- Moves with a robot's lift: it links ball nut, turn motor and column housing. Datum: the column's axis; x, y in mm.
- Housing above: M5 threads at (±29, ±29), edge at x = -38. Its lower bearing's outer ring (62) ends level with the housing and must be held; a 42 neck turns through.
- Ball nut on top at (-80, -31): screw 12, flange 40, four M4 on radius 16. Peak force 800 N.
- Turn motor on top at (66, 37): pilot 34, four M4 on radius 26, sliding 1 each way toward the axis for its belt.
- 4 mm stop pin, pointing down, at (0, -32).
- Cable plate against an edge at y = 65: M4 at x 60 and 72.
- Keep clear: carriage, 104 wide about x = 0, face at y = -44; a fixed motor, 40 square, at (-70, 43), which the plate travels past, with sockets on its +x side that reach x = -44 from y = 42 and x = -41 from y = 49; the robot's fixed round cover, 226 inside.
- 20 a year.

The ball nut pulls on an arm of this plate, and that decides its thickness. 800 N acts about 40 mm outside the housing's edge, where the plate is some 51 wide. At 10 thick the stress there is just under 40 MPa, well within 6061-T6.

The outline follows its neighbours: 1 mm off the carriage, 4 inside the round cover, and cut back to x = -40 and y = 40 so that it passes the fixed motor with 10 to spare and its sockets with 6. The middle hole is 56, so the plate holds the bearing's outer ring and stays clear of the turning neck. Housing and motor screws are sunk from below, because the column's pulley runs close underneath. The motor's pilot and screw holes are slots aimed at the axis, and give the belt its tension. I mill it from plate, underside first; the cable plate's threads go into the edge.

The part in FreeCAD (millimetres):

```python
"""Drive plate."""

import FreeCAD as App
import Part
from FreeCAD import Vector
from math import atan2, cos, degrees, radians, sin, tan

PITCH = {2: 0.4, 2.5: 0.45, 3: 0.5, 4: 0.7, 5: 0.8, 6: 1, 8: 1.25, 10: 1.5, 12: 1.75}
CLEAR = {2: 2.4, 2.5: 2.9, 3: 3.4, 4: 4.5, 5: 5.5, 6: 6.6, 8: 9, 12: 12.5}
COUNTERBORE = {2.5: 5.5, 3: 6, 4: 8, 5: 10, 6: 11, 8: 14}
SUNK = {3: 4, 4: 4.5, 5: 5.5, 6: 6.5}  # depths of counterbores that hide a cap head
ABUTMENTS = {"608": (12, 19), "6001": (16, 24), "7007": (42, 56)}  # shoulders that touch only the inner, and only the outer ring


def polar(r, angle):
    return r * cos(radians(angle)), r * sin(radians(angle))


def angle_to(a, b):
    return degrees(atan2(b[1] - a[1], b[0] - a[0]))


def circle_of(r, count, start=0, centre=(0, 0)):
    return [(centre[0] + u, centre[1] + v) for u, v in (polar(r, start + k * 360 / count) for k in range(count))]


def grid(us, vs):
    return [(u, v) for u in us for v in vs]


def both(size, about=0):
    return about - size, about + size


DECK_Z = 780
HEAD_T = 12
HEAD_Z = DECK_Z - HEAD_T
SPINE_FACE = -86
PIN_PRESS = 0.02  # dowels and stop pins are m6; their seats are reamed under size
RUNNER = (44, 30, 77)
LIFT_UP = 250
BUFFER_H = 8
CARRIAGE_T = 12
CARRIAGE_BACK = SPINE_FACE + RUNNER[1]
CARRIAGE_FACE = CARRIAGE_BACK + CARRIAGE_T
CARRIAGE_TOP = HEAD_Z - BUFFER_H - LIFT_UP
HOUSING_H = 140
HOUSING_Z = CARRIAGE_TOP - HOUSING_H
DRIVE_PLATE_T = 10
DRIVE_PLATE_SCREWS = grid(both(29), both(29))
DRIVE_PLATE_Z = HOUSING_Z - DRIVE_PLATE_T
SCREW_AT = (-80, -31)
SCREW_D = 12
NUT_SCREWS = circle_of(16, 4, 45)
TURN_MOTOR_PILOT = 34
TURN_MOTOR_AT = (66, 37)
TURN_MOTOR_SCREWS = circle_of(26, 4, 45)
STOP_PIN = (4, 10)
DOG_R = 32
DOG_AT = 90
TURN_STOP = polar(-DOG_R, DOG_AT)
DRIVE_PLATE_EDGE = 65
LOOM_PLATE_SCREWS = grid((60, 72), (DRIVE_PLATE_Z + DRIVE_PLATE_T / 2,))
DRIVE_PLATE = ((-100, -52, 18), (-58, -52, 2), (-58, CARRIAGE_FACE + 1, 6.5), (42, CARRIAGE_FACE + 1, 5), (92, 14, 10), (92, DRIVE_PLATE_EDGE, 10),
               (38, DRIVE_PLATE_EDGE, 10), (20, 40, 10), (-40, 40, 5), (-40, 8, 10), (-100, -10, 14))
CENTRE = [(0, 0)]


def shifted(points, by):
    return [(u + by[0], v + by[1]) for u, v in points]


def outline(corners):
    """A face through corners (u, v, radius)."""
    points = [Vector(u, v, 0) for u, v, r in corners]
    arcs = []
    for k, (u, v, r) in enumerate(corners):
        p = points[k]
        back = (points[k - 1] - p).normalize()
        ahead = (points[(k + 1) % len(points)] - p).normalize()
        half = back.getAngle(ahead) / 2
        reach = r / tan(half)
        middle = p + (back + ahead).normalize() * (r / sin(half) - r)
        arcs.append((p + back * reach, middle, p + ahead * reach))
    edges = []
    for k, arc in enumerate(arcs):
        edges.append(Part.LineSegment(arcs[k - 1][2], arc[0]).toShape())
        edges.append(Part.Arc(*arc).toShape())
    return Part.Face(Part.Wire(edges))


def holes(points, d, depth):
    return [Part.makeCylinder(d / 2, depth, Vector(u, v, 0)) for u, v in points]


def slots(points, length, w, depth, turn=0):
    r, c = w / 2, (length - w) / 2
    wire = Part.Wire([
        Part.LineSegment(Vector(-c, -r, 0), Vector(c, -r, 0)).toShape(),
        Part.Arc(Vector(c, -r, 0), Vector(c + r, 0, 0), Vector(c, r, 0)).toShape(),
        Part.LineSegment(Vector(c, r, 0), Vector(-c, r, 0)).toShape(),
        Part.Arc(Vector(-c, r, 0), Vector(-c - r, 0, 0), Vector(-c, -r, 0)).toShape(),
    ])
    slot = Part.Face(wire).extrude(Vector(0, 0, depth))
    slot.rotate(Vector(0, 0, 0), Vector(0, 0, 1), turn)
    return [slot.translated(Vector(u, v, 0)) for u, v in points]


def tapped(points, m, mouth, end):
    """Blind threads along -Y from mouth to end, drilled two pitches deeper."""
    depth, core = mouth - end, m - PITCH[m]
    cuts = []
    for x, z in points:
        at, way = Vector(x, mouth, z), Vector(0, -1, 0)
        cuts.append(Part.makeCylinder(m / 2, depth, at, way))
        cuts.append(Part.makeCylinder(core / 2, depth + 2 * PITCH[m], at, way))
    return cuts


def counterbored(points, m, seat, back):
    return holes(points, COUNTERBORE[m], seat) + holes(points, CLEAR[m], back)


def motor_slots(at, toward, pilot, screws, m, seat, t):
    """The motor slides 1 each way to tension its belt."""
    cuts = []
    for points, w, depth in (([at], pilot, t), (shifted(screws, at), COUNTERBORE[m], seat), (shifted(screws, at), CLEAR[m], t)):
        cuts += slots(points, w + 2, w, depth, turn=angle_to(at, toward))
    return cuts


t = DRIVE_PLATE_T
piece = outline(DRIVE_PLATE).extrude(Vector(0, 0, t))
cuts = holes(CENTRE, ABUTMENTS["7007"][1], t)
cuts += counterbored(DRIVE_PLATE_SCREWS, 5, SUNK[5], t)
cuts += holes([SCREW_AT], SCREW_D + 2, t)
cuts += holes(shifted(NUT_SCREWS, SCREW_AT), 4, t)
cuts += holes([TURN_STOP], STOP_PIN[0] - PIN_PRESS, t)
cuts += tapped(shifted(LOOM_PLATE_SCREWS, (0, -DRIVE_PLATE_Z)), 4, DRIVE_PLATE_EDGE, DRIVE_PLATE_EDGE - 8)
cuts += motor_slots(TURN_MOTOR_AT, (0, 0), TURN_MOTOR_PILOT, TURN_MOTOR_SCREWS, 4, SUNK[4], t)

result = piece.cut(cuts).removeSplitter()
Part.show(result)
```
